First segment of a powered artificial finger, 300 a year. It houses the drive. Datum: knuckle axis; z along the finger, y toward its back, x across.

- Knuckle: 3 mm pin in bushes 4.5 x 2, flanges 7.5 x 0.75, in a gap 11.3 wide.
- A fixed wheel, 10.5 across, sits on the pin; with guard and lead it fills x ±3.5.
- Its worm lies at y 7.5, between a guide 6.95 across with a 3.9 boss, seated at z −4.7, and an M8 x 0.5 nut seated at z 4.
- Gearmotor behind it: 10 across, z 7.5 to 40.5, held by an M2 x 3 set screw. A flat lead runs back beside it.
- Outer joint at y 9, z 50.5, on a 4.52 sleeve. The outer segment rests at 9 degrees, folds to 126, and its cover swings at radius 4.55.
- Link rods pass at x ±5.6.

Overload: 2.1 N m, 442 N along the worm.

The rods leave 11.2 mm of width for a 10 mm motor, so walls are thin and the metal must be strong. The tube is milled from 7075-T6, 11 mm over its flats. Round the 10.04 mm motor seat the wall is 0.48 mm at the flats and 0.78 at the back.

Motor seat, nut thread and worm chamber are stepped down on one axis and cut from the open end, so motor and worm line up. A second bore, 6.1 mm, overlaps the seat on the palm's side and makes a keel for the lead.

A slot 7.3 mm wide lets the wheel in and leaves two lugs for the bushes. The thinner is 1.05 mm. Half the worm's thrust gives 221 N / (6.5 x 1.05 mm²) = 32 MPa beside its bush.

The nose is an arc of 4.3 mm radius, 0.25 inside the cover's swing. A small land on it stops the straight finger, and a slope below makes room for the fold.

The model, in FreeCAD:

```python
"""Finger tube."""

import math
import FreeCAD as App
import Part
from FreeCAD import Vector

MODULE = 0.5
TEETH = 19
WORM_PITCH_D = 5.5
CENTRES = (MODULE * TEETH + WORM_PITCH_D) / 2
CHAMBER_D, CHAMBER_FLOOR, CHAMBER_END, SLOT_FLOOR = 7, -4.7, -5.5, 4.6
GUIDE_BOSS_D = 4
NUT_D = 8
NUT_PITCH = 0.5
NUT_SEAT = 4
NUT_THREAD = 5.5
MOTOR_D = 10
MOTOR_FRONT = 7.5
SEAT_D, SET_SCREW_Z, SET_SCREW = 10.04, 10.5, 3  # an M2 set screw clamps the gearhead in its seat
BUSH_D = 4.5
BUSH_FLANGE_D = 7.5
BUSH_SEAT = 4.8
TUBE_R, FLANK, DOME_R = 5.8, 5.5, 3  # the rods lie close on a flat at each side
KEEL_Y, KEEL_R, LEAD_WAY_D = 4.3, 3.9, 6.1  # the lead runs beside the motor, in the keel
BARREL_R = 5.5
BARREL_EDGE = 2
SLOT_X, SLOT_TOP, SLOT_R = (-3.55, 3.75), 5.6, 1.6  # it holds the guard, the wheel and, beside them, a lane for the lead
LEAD_HOLE, LEAD_HOLE_D, LEAD_HOLE_END, SCREW_NOTCH = (2.3, 2.1), 2.4, 9.5, 3.2  # from the lane into the keel; the set screw starts on a flat
SEAM_Z, SEAM_WIDTH, SEAM_DEPTH = 5.5, 0.4, 0.2  # round the back, where the knuckle's end meets the tube
LONG = 50.5
MIDDLE_Y = 9
NOSE_R = CENTRES + TUBE_R - MIDDLE_Y
MIDDLE_STOP, STOP_LAND, NOSE_TOP = 9, (1, 3.4), 5.1  # the straight finger leans on this land of the nose
BELLY = ((KEEL_Y - KEEL_R - 0.3, 13, 20), (-BARREL_R, 1.3, 4.5))  # y, z and radius on the palm's side, from the keel to the barrel
MIDDLE_SHUT = 126
RELIEF_R = 1.6
DEFLECTOR_END = NOSE_R + 0.25
X, Y, Z = Vector(1, 0, 0), Vector(0, 1, 0), Vector(0, 0, 1)
SIDES = (-1, 1)
PITCHES = {1.6: 0.35, 2: 0.4, 2.5: 0.45, 3: 0.5}


def outline(x, *corners):
    """A closed face at x through corners (y, z) or (y, z, radius)."""
    points = [Vector(x, c[0], c[1]) for c in corners]
    bends = []
    for i, corner in enumerate(corners):
        p = points[i]
        if len(corner) == 2:
            bends.append((p,))
            continue
        radius = corner[2]
        u = (points[i - 1] - p).normalize()
        v = (points[(i + 1) % len(points)] - p).normalize()
        half = u.getAngle(v) / 2
        reach = radius / math.tan(half)
        middle = (u + v).normalize() * (radius / math.sin(half) - radius)
        bends.append((p + u * reach, p + middle, p + v * reach))
    edges = []
    for bend, following in zip(bends, bends[1:] + bends[:1]):
        if len(bend) == 3:
            edges.append(Part.Arc(*bend).toShape())
        edges.append(Part.makeLine(bend[-1], following[0]))
    return Part.Face(Part.Wire(edges))


def window(y, a, b, radius, depth):
    """A rounded block from a[0] to a[1] in x and from b[0] to b[1] in z; it runs from y toward the palm's side."""
    block = Part.makeBox(a[1] - a[0], depth, b[1] - b[0], Vector(a[0], y - depth, b[0]))
    return block.makeFillet(radius, [e for e in block.Edges if e.BoundBox.YLength > depth / 2])


def bore(at, along, d, depth):
    return Part.makeCylinder(d / 2, depth, at, along)


def tap(at, along, d, depth):
    """A hole with depth of thread, and its core."""
    return [bore(at, along, d, depth), bore(at, along, d - PITCHES[d], depth + 2 * PITCHES[d])]


def polar(length, degrees):
    return length * math.cos(math.radians(degrees)), length * math.sin(math.radians(degrees))


def drive_bores(mouth):
    """Motor seat, thread and core for the thrust nut, worm chamber and the hole for the guide's boss, all on one axis."""
    top = Vector(0, CENTRES, mouth)
    return [*[bore(top, -Z, d, mouth - floor) for d, floor in ((SEAT_D, MOTOR_FRONT), (NUT_D, NUT_THREAD - 1.5 * NUT_PITCH), (NUT_D - NUT_PITCH, NUT_SEAT), (CHAMBER_D, CHAMBER_FLOOR))],
            bore(Vector(0, CENTRES, CHAMBER_END), Z, GUIDE_BOSS_D, 1)]


def nose_waste(x, length, shut):
    """What is cut off the tube's end, about the outer joint: the outer segment's cover stops on the land, swings round the arc and folds down on the slope."""
    def at(y, z):
        return Vector(x, MIDDLE_Y + y, length + z)

    y, z = polar(20, shut + 90)
    stop = App.Rotation(X, MIDDLE_STOP)
    land = [stop.multVec(Vector(0, across, DEFLECTOR_END)) for across in STOP_LAND]
    land = [(p.y, p.z) for p in land]
    tangent_angle = math.degrees(math.atan2(land[0][1], land[0][0]) + math.acos(NOSE_R / math.hypot(*land[0])))
    tangent = polar(NOSE_R, tangent_angle)

    # relief between the slope and the arc
    relief_angle = shut + 90 - math.degrees(math.asin(RELIEF_R / (NOSE_R + RELIEF_R)))
    centre = at(*polar(NOSE_R + RELIEF_R, relief_angle))
    slope_end = at(*polar(math.sqrt((NOSE_R + RELIEF_R) ** 2 - RELIEF_R ** 2), shut + 90))
    arc_start = at(*polar(NOSE_R, relief_angle))
    relief_middle = centre + ((slope_end - centre) + (arc_start - centre)).normalize() * RELIEF_R

    corners = [tangent, *land, (NOSE_R + 0.3, 2.5), (NOSE_R + 0.3, 0), (12, 0), (12, 12), (y, 12), (y, z)]
    lines = Part.makePolygon([at(*c) for c in corners] + [slope_end])
    relief = Part.Arc(slope_end, relief_middle, arc_start).toShape()
    swing = Part.Arc(arc_start, at(*polar(NOSE_R, (relief_angle + tangent_angle) / 2)), at(*tangent)).toShape()
    return Part.Face(Part.Wire(lines.Edges + [relief, swing]))


def egg(z, big, small):
    """The section of tube and keel."""
    y, x = polar(1, math.degrees(math.acos((big - small) / (CENTRES - KEEL_Y))))
    big_left, big_right = [Vector(s * big * x, CENTRES - big * y, z) for s in SIDES]
    small_left, small_right = [Vector(s * small * x, KEEL_Y - small * y, z) for s in SIDES]
    return Part.Face(Part.Wire([
        Part.Arc(big_right, Vector(0, CENTRES + big, z), big_left).toShape(),
        Part.makeLine(big_left, small_left),
        Part.Arc(small_left, Vector(0, KEEL_Y - small, z), small_right).toShape(),
        Part.makeLine(small_right, big_right),
    ]))


SET_SCREW_Y = CENTRES - MOTOR_D / 2 - SET_SCREW
TUBE_SCREW = tap(Vector(0, SET_SCREW_Y, SET_SCREW_Z), Y, 2, SET_SCREW)


def tube_bores(length):
    mouth = length + NOSE_TOP
    return [bore(Vector(0, KEEL_Y, mouth), -Z, LEAD_WAY_D, mouth - MOTOR_FRONT), *drive_bores(mouth), *TUBE_SCREW,
            bore(Vector(*LEAD_HOLE, SLOT_TOP - 1), Z, LEAD_HOLE_D, LEAD_HOLE_END - SLOT_TOP + 1),
            *[bore(Vector(s * FLANK, 0, 0), X * -s, BUSH_FLANGE_D + 0.1, FLANK - BUSH_SEAT) for s in SIDES],
            bore(Vector(FLANK, 0, 0), -X, BUSH_D, 2 * FLANK), bore(Vector(FLANK, MIDDLE_Y, length), -X, BUSH_D, 2 * FLANK)]


length = LONG
shut = MIDDLE_SHUT
belly = BELLY
edge = BARREL_EDGE

top = length + NOSE_TOP + 1

# barrel, with flanks that run out along the tube
knuckle = outline(-FLANK, (-BARREL_R, -BARREL_R - 1, BARREL_R - 0.1), (CENTRES - 1, -BARREL_R + 1.5), (CENTRES - 1, length - 12), *belly).extrude(X * (2 * FLANK))
knuckle = knuckle.makeFillet(edge, [e for e in knuckle.Edges if e.CenterOfMass.y < CENTRES - 1.1 and abs(abs(e.CenterOfMass.x) - FLANK) < 0.01])

tube = Part.makeCylinder(TUBE_R, top - CHAMBER_END, Vector(0, CENTRES, CHAMBER_END))
tube = tube.makeFillet(DOME_R, [e for e in tube.Edges if abs(e.CenterOfMass.z - CHAMBER_END) < 0.01])
tube = tube.fuse(egg(BARREL_R - 2, TUBE_R, KEEL_R).extrude(Z * (top - BARREL_R + 2))).removeSplitter()
tube = tube.common(Part.makeBox(2 * FLANK, 4 * top, 4 * top, Vector(-FLANK, -2 * top, -2 * top)))
tube = tube.fuse(knuckle).removeSplitter()
tube = tube.cut(nose_waste(-10, length, shut).extrude(X * 20))
tube = tube.cut(window(SLOT_FLOOR, SLOT_X, (-12, SLOT_TOP), SLOT_R, 13))
tube = tube.cut(window(SET_SCREW_Y, (-SCREW_NOTCH / 2, SCREW_NOTCH / 2), (SET_SCREW_Z - SCREW_NOTCH / 2, top), SCREW_NOTCH / 2 - 0.05, 8))

seam = Part.makeBox(3 * TUBE_R, 3 * TUBE_R, SEAM_WIDTH, Vector(-1.5 * TUBE_R, CENTRES, SEAM_Z))
seam = seam.cut(Part.makeCylinder(TUBE_R - SEAM_DEPTH, SEAM_WIDTH + 2, Vector(0, CENTRES, SEAM_Z - 1)))
tube = tube.cut(seam).removeSplitter()

for hole in tube_bores(length):
    tube = tube.cut(hole)

result = tube.removeSplitter()
Part.show(result)
```
